In a lighted magnetic separator this piece takes the user's tube, passes the lamps' light and keeps out spills and 70% alcohol; 1,500 a year. In mm from centre plane, top front edge and bench, tubes of 29.3, 16.9 and 12 stand at (0, 18.5), (-7.3, 36.2) and (9.9, 35), tips at z 22, 22 and 59, between magnet faces at x ±18 and y 47.6, up to z 110; the first needs a 20 mm front view. Under the top at z 122, 3 mm pins rise 8 from steel at z 110 (x ±31.3, y 12.5 and 40) and push 150 N sideways, a board at z 113.4 hangs from (-36.3, 52.3), (-19.8, 68.8) and (11, 68.8), a 15.5 button fills (-29, 61.5), and the cover, 84 wide inside to y 74.5 at the top and tapering 1° a side to its floor at z 4, screws up under the first two tubes at z 6.2.

Liquid lands on the top and around the tube, so top, front and channel are one injection moulding with no joint but the button's hole. Opal PC spreads the lamps' light.

The mould opens along the channel, which needs 0.5° of draft. The lobes are 30.2, 17.2 and 12.7 mm near the tubes' lower ends and open to 31.7, 18.6 and 13.7 mm at the mouth, so nothing wedges. The channel's wall is 1.4 mm, against 2 mm in the top and front, and keeps 0.82 mm clear of the magnets.

The slot is 24.5 mm wide at the top, narrower than the large tube, which therefore stays in. The floor falls at 22° to its sill.

Four bosses stand on the steel and take the pins with 0.2 mm of play at their inner ends. If the pins press at the open ends, 150 N brings the bosses' roots to about 57 MPa, near yield. Two posts under the deep lobes take the cover's screws. A lip hangs 6 mm below the top's underside and leaves 0.5 mm to the cover for sealant.

CAD program (build123d, mm):

```python
"""Shell."""

from math import cos, radians, sin, tan
from build123d import *

WIDTH, DEPTH, HEIGHT = 88, 76.5, 122
CORNER_R = 12
BOTTOM_R = 9.5
FRONT_R = 8
WALL, SEAM, PLAY, ROOT_R = 2, 0.25, 0.3, 0.5
TAPER, DRAFT = 1, 0.5  # of the tub; of the front, the channel and all bosses
FOOT_H = 2
BOND, LIP_T, LIP_Z = 0.5, 1.4, 114  # room for the sealant
SILL_Z, FALL, FLOOR_R, SLOT_W, LEAD_IN = 16, 22, 5, 24.5, 0.5
FLOOR_Z = 22  # above the sill, so that a capped 50 mL tube stands on it
CHANNEL_WALL = 1.4  # thin at the poles and before the lamps
LOBES = [((0, 18.5), 30.2, FLOOR_Z, 15),  # hole for a 50 mL conical tube, 29.3 x 115
         ((-7.3, 36.2), 17.2, FLOOR_Z, 22),  # hole for a 15 mL conical tube, 16.9 x 120
         ((9.9, 35), 12.7, 59, 6)]  # hole for a 5 mL round tube, 12 x 75
TUBE_AT = LOBES[0][0]
BUTTON_AT = (-29, 61.5)
DISH_D = 15.5
MAGNET_T = 10
MAGNET_L = 88
GLUE = 0.1
POLE_X = 18
CORE_Z = 22
YOKE_T = 6.35
YOKE_X = POLE_X + MAGNET_T + GLUE
CORE_TOP = CORE_Z + MAGNET_L
YOKE_HOLES = [(s * (YOKE_X + YOKE_T / 2), y) for s in (-1, 1) for y in (12.5, 40)]  # screws below, dowels above
DOWEL_BOSS_D = 6.4
DOWEL_SOCKET = 3.2
SEAT_WALL = 1.6
CUP_Z = 4.6
BOSS_D, BOSS_HOLE, SMALL_BOSS_D, SMALL_BOSS_HOLE = 5.8, 2.4, 4.4, 1.8
PROPS = [at for at, *_ in LOBES[:2]]  # bosses under the two deep lobes
CUP_TOP = CUP_Z + SEAT_WALL
SHELL_INSET = WALL + SEAM
CONTROL_Z = 113.4
CONTROL_SCREWS = [(-36.3, 52.3), (-19.8, 68.8), (11, 68.8)]  # the first two straddle the button
UP = (Align.CENTER, Align.CENTER, Align.MIN)
DOWN = (Align.CENTER, Align.CENTER, Align.MAX)
SLOPE = tan(radians(DRAFT))


def tub(inset):
    """The tapered body inside sides, back and underside; it runs on past the front."""
    with BuildPart() as body:
        with BuildSketch(Plane((0, DEPTH - inset, HEIGHT), x_dir=(1, 0, 0), z_dir=(0, 0, -1))):
            RectangleRounded(WIDTH - 2 * inset, DEPTH + 2 * CORNER_R, CORNER_R - inset, align=(Align.CENTER, Align.MIN))
        extrude(amount=HEIGHT - FOOT_H - inset, taper=TAPER)
        fillet(body.edges().group_by(Axis.Z)[0], BOTTOM_R - inset)
    return body.part


def brow(inset, reach=WIDTH):
    """The body under the top and behind the front; it runs on past sides, back and underside."""
    with BuildPart() as body:
        with BuildSketch(Plane.YZ) as side:
            top, back = HEIGHT - inset, DEPTH + reach
            Polygon((inset - (top + reach) * SLOPE, -reach), (back, -reach), (back, top), (inset, top), align=None)
            fillet(side.vertices().group_by(Axis.Y)[-1].sort_by(Axis.X)[0], FRONT_R - inset)
        extrude(amount=reach, both=True)
    return body.part


def studs(places, d, root, tip):
    """Drafted bosses or core pins, d across at their tips."""
    with BuildPart() as pins:
        with Locations(*[Location((x, y, root), (0 if tip > root else 180, 0, 0)) for x, y in places]):
            Cone(d / 2 + abs(tip - root) * SLOPE, d / 2, abs(tip - root), align=UP)
    return pins.part


def roots(edges, room):
    """Those of the edges that lie on the walls of room."""
    return [edge for edge in edges if room.shell().distance_to(edge @ 0.5) < 0.001]


def channel(wall):
    """The three lobes and the viewing slot, grown by wall."""
    fall, reach = radians(FALL), TUBE_AT[1] + WALL
    start = SILL_Z + (TUBE_AT[1] + (HEIGHT - SILL_Z) * SLOPE) * tan(fall) - wall / cos(fall)
    with BuildPart() as body:
        for at, d, floor, tip in LOBES:
            lobe = studs([at], d + 2 * wall - 2 * (tip + wall) * SLOPE, HEIGHT, floor - wall)
            add(lobe.fillet(FLOOR_R + wall, lobe.edges().group_by(Axis.Z)[0]))
        with BuildSketch(Plane.XZ.offset(-TUBE_AT[1])) as slot:
            with Locations((0, start + HEIGHT)):
                Trapezoid(SLOT_W + 2 * (wall + SILL_Z * SLOPE), HEIGHT, 90 - DRAFT, rotation=180, align=(Align.CENTER, Align.MIN))
            fillet(slot.vertices().group_by(Axis.Y)[0], FLOOR_R + wall)
        extrude(amount=reach / cos(fall), dir=(0, -cos(fall), -sin(fall)))
    return body.part


def lip():
    """Hangs from the shell's top, inside the cover's sides and back."""
    inset = WALL + BOND + LIP_T
    with BuildPart() as rim:
        add(tub(WALL + BOND))
        split(bisect_by=Plane.XY.offset(LIP_Z))
        with BuildSketch(Plane.XY.offset(LIP_Z)):
            with Locations((0, DEPTH - inset)):
                RectangleRounded(WIDTH - 2 * inset, DEPTH + CORNER_R, CORNER_R - inset, align=(Align.CENTER, Align.MAX))
        extrude(amount=HEIGHT - LIP_Z, taper=DRAFT, mode=Mode.SUBTRACT)
    return rim.part


under, room, floor_under = HEIGHT - WALL, brow(WALL), FLOOR_Z - CHANNEL_WALL
with BuildPart() as shell:
    add(tub(SHELL_INSET))
    add(room, mode=Mode.SUBTRACT)
    add(studs(YOKE_HOLES, DOWEL_BOSS_D, HEIGHT, CORE_TOP) + studs(CONTROL_SCREWS, SMALL_BOSS_D, HEIGHT, CONTROL_Z))
    fillet(roots(shell.edges(Select.NEW), room), ROOT_R)
    add(lip())
    add(channel(CHANNEL_WALL))
    add(studs(PROPS, BOSS_D, floor_under, CUP_TOP))
    add(brow(0), mode=Mode.INTERSECT)
    add(channel(0), mode=Mode.SUBTRACT)
    top, front = shell.faces().sort_by(Axis.Z)[-1], shell.faces().filter_by(lambda f: f.normal_at().Y < -0.5 and f.center().Y < 2 * WALL)
    fillet([e for e in top.edges() + front.edges() if abs(e.center().X) < SLOT_W / 2 + PLAY and e.center().Y < TUBE_AT[1] / 2], LEAD_IN)
    for at, d, floor, tip in LOBES:
        mouth = d / 2 + (HEIGHT - floor - tip) * SLOPE
        with Locations((*at, HEIGHT)):
            Cone(mouth - LEAD_IN, mouth + LEAD_IN, 2 * LEAD_IN, align=DOWN, mode=Mode.SUBTRACT)
    with Locations((*BUTTON_AT, HEIGHT)):
        Hole(DISH_D / 2, WALL)
    add(studs(YOKE_HOLES, DOWEL_SOCKET, CORE_TOP, under), mode=Mode.SUBTRACT)
    with Locations(*[(*at, CORE_TOP) for at in YOKE_HOLES]):
        Cone(DOWEL_SOCKET / 2 + LEAD_IN, DOWEL_SOCKET / 2, LEAD_IN, align=UP, mode=Mode.SUBTRACT)
    add(studs(PROPS, BOSS_HOLE, CUP_TOP, floor_under), mode=Mode.SUBTRACT)
    add(studs(CONTROL_SCREWS, SMALL_BOSS_HOLE, CONTROL_Z, under), mode=Mode.SUBTRACT)

result = shell.part
```
